- Long side wall of a welded vehicle frame that carries 180 t. Datum: middle of its lower edge, outer face.
- The deck plate lies on it, 680 up. End walls, 60 thick, meet its inner face at both ends of the 4,400 long frame. Cross webs, 60 thick, meet it at the middle, below 115 and above 645, and 1,080 either side from 300 up.
- Four load pads stand over it, 600 and 1,500 either side of the middle. Each gives 110 kN, and 190 kN in a shock.
- Two wheel arches, 760 wide and 300 high, open its lower edge, centred 1,285 either side of the middle.
- An emergency stop sits at 1,915 either side, 547 up, on a round plate of 110 with two M6 screws 92 apart. The button clamps in thin sheet only; its body reaches 39 behind the outer face, with a nut 27 across flats.
- A distance sensor sits at 1,955 either side, 342 up: two M6 screws 56 apart, and a 16 stud 20 long at the back.
- Wet yard, painted frame. Ten a year.

The wall has to pass pad loads into the cross webs, so I check it as a beam between them. The longest gap is 1,090, from the middle of an outer cross web to that of an end wall. A shock of 190 kN in its middle gives 190 x 1.09 / 4 = 52 kN m. Over the wheel arches only 380 of height is left; at 60 thick that sees 36 MPa, low for S235.

It is flame-cut from plate, as suits 60 mm and ten a year, and welded into the frame. The two arches are 760 wide and 300 high with sloped shoulders, and reach up to where the outer cross webs begin.

An emergency stop can't clamp through 60 mm. Each gets a 74 hole, wide enough for its nut, and the thin plate carries the button. The sensors' studs pass through 24 holes. The M6 threads are blind, 14 deep, so they open no path into the frame. Cut edges are broken by 0.5, because hands meet them.

CAD program (FreeCAD, mm):

```python
"""Plain side wall. x runs along it and y up; z = 0 is its inner face, and the outer face is at z = 60."""

import FreeCAD as App
import Part
from FreeCAD import Vector

HEIGHT = 970
CLEARANCE = 170  # under the lowered body
EDGE_BREAK = 0.5  # on the cut edges of plates that a hand meets
DECK_L, DECK_T, SKIN_T = 4400, 100, 20
WEB_H = HEIGHT - CLEARANCE - DECK_T - SKIN_T
SIDE_T = 60
ARCH_Y, ARCH_W, ARCH_H, ARCH_KNEE = 1285, 760, 300, 150
STOP_AT = (1915, 547)
STOP_SCREWS = 92
STOP_HOLE = 74
RANGER_AT = (1955, 342)
RANGER_SCREWS = 56
PITCH = {3: 0.5, 4: 0.7, 5: 0.8, 6: 1, 8: 1.25, 10: 1.5, 12: 1.75, 16: 2, 20: 2.5}
SIGNS = (-1, 1)


def pair(span, at=(0, 0)):
    return [(at[0] + i * span / 2, at[1]) for i in SIGNS]


def tapped(plate, points, d, depth):
    """A blind thread down from the outer face at each point, with the tap drill's hole three pitches deeper."""
    pitch = PITCH[d]
    down = Vector(0, 0, -1)
    for r, h in ((d / 2, depth), (round(d - pitch, 1) / 2, depth + 3 * pitch)):
        plate = plate.cut([Part.makeCylinder(r, h, Vector(x, y, SIDE_T), down) for x, y in points])
    return plate


def break_edges(plate):
    """All round a plate's outline and its cut openings."""
    return plate.makeChamfer(EDGE_BREAK, [e for e in plate.Edges if e.BoundBox.ZLength < 1])


def side_wall_taps():
    return [p for i in SIGNS for at, span in ((STOP_AT, STOP_SCREWS), (RANGER_AT, RANGER_SCREWS)) for p in pair(span, (i * at[0], at[1]))]


wall = Part.makeBox(DECK_L, WEB_H, SIDE_T, Vector(-DECK_L / 2, 0, 0))

half, slope = ARCH_W / 2, ARCH_H - ARCH_KNEE
arch = [(-half, 0), (half, 0), (half, ARCH_KNEE), (half - slope, ARCH_H), (slope - half, ARCH_H), (-half, ARCH_KNEE), (-half, 0)]
for cx, cy in pair(2 * ARCH_Y):
    outline = Part.makePolygon([Vector(cx + x, cy + y, 0) for x, y in arch])
    wall = wall.cut(Part.Face(outline).extrude(Vector(0, 0, SIDE_T)))
for x, y in pair(2 * STOP_AT[0], (0, STOP_AT[1])):
    wall = wall.cut(Part.makeCylinder(STOP_HOLE / 2, SIDE_T, Vector(x, y, 0)))

wall = break_edges(wall)

for x, y in pair(2 * RANGER_AT[0], (0, RANGER_AT[1])):
    wall = wall.cut(Part.makeCylinder(24 / 2, SIDE_T, Vector(x, y, 0)))
wall = tapped(wall, side_wall_taps(), 6, 14)

result = wall
Part.show(result)
```
